This part is the wall of a charcoal fire. It holds about 1 litre of fuel and brings warmed air in above it.

Height zero is the small end of the ash funnel below, on the stove's axis. The funnel's inside widens at 55° from radius 46.5 to 69.7 mm; the wall stands loose on this slope. Round it is a jacket of 138 mm bore, closed above by a ring with a 123.2 mm hole at 133 mm. The air rises between wall and jacket. Over the wall's end, the stove's top has a collar of 126 mm bore from 143 mm up, and a stop at 151 mm.

A grate 115 mm across and 3 mm thick lies inside, its underside at 30.7 mm, on three brackets 12 mm wide and 18 mm high, fixed to the wall from 29.7 mm up. The wall reaches 800 °C. Yearly need: 50,000.

At 800 °C the wall must resist scaling and be free to grow, so it is a plain tube of 1 mm 304, blanked with its holes, rolled and seam welded. It is fixed to nothing round it. The ring above the jacket is too tight for that: at 800 °C the wall's outside widens from 122 to 123.7 mm, 0.5 mm more than the hole in a cool ring, and it can jam there as it heats up. So the ring's designer is asked to open that hole from 123.2 to 124.4 mm, which leaves the hot wall 0.7 mm of play across. The wall is drawn for the wider hole and keeps its 122 mm.

Its bore is 120 mm, which leaves the grate 2.5 mm all round and an 8 mm air gap to the jacket. Its foot meets the funnel at 20.7 mm. With a length of 126 mm it ends 4.2 mm below the stop. Heat takes about 3 mm of that: 1.8 mm in length, and 1.2 mm because the wider foot rides up the slope.

Air enters the gap through six notches in the foot, 40 × 8 mm. Square to the slope they open 6 × 40 × 8 cos 55° = 1,100 mm². It leaves through 24 holes of 6 mm, 679 mm², so the holes set the flow. They are 103 mm above the foot, which leaves 1.0 litre between grate and holes.

The part in FreeCAD (millimetres):

```python
"""Liner. Heights count from its foot, 20.7 mm above the small end of the ash funnel."""

import FreeCAD as App
import Part
from FreeCAD import Vector

SHEET = 1
LINER_R = 60
LINER_H = 126
JETS, JET_D, JET_Z = 24, 6, 103
JET_ANGLES = [(k + 0.5) * 360 / JETS for k in range(JETS)]
PORTS, PORT_W, PORT_H, PORT_CORNER = 6, 40, 8, 3  # notches in the liner's foot, for the secondary air
PORT_ANGLES = [(k + 0.5) * 360 / PORTS for k in range(PORTS)]


def on_drum(tool, angle):
    """The tool, made at the front of the drum, turned so many degrees from the front."""
    return tool.rotated(Vector(0, 0, 0), Vector(0, 0, 1), angle)


liner = Part.makeCylinder(LINER_R + SHEET, LINER_H).cut(Part.makeCylinder(LINER_R, LINER_H))

jet = Part.makeCylinder(JET_D / 2, 6, Vector(0, 3 - LINER_R, JET_Z), Vector(0, -1, 0))
for a in JET_ANGLES:
    liner = liner.cut(on_drum(jet, a))

port = Part.makeBox(PORT_W, 10, 2 * PORT_H, Vector(-PORT_W / 2, -LINER_R - 5, -PORT_H))
port = port.makeFillet(PORT_CORNER, [e for e in port.Edges if e.BoundBox.YLength > 1])
for a in PORT_ANGLES:
    liner = liner.cut(on_drum(port, a))

result = liner
Part.show(result)
```
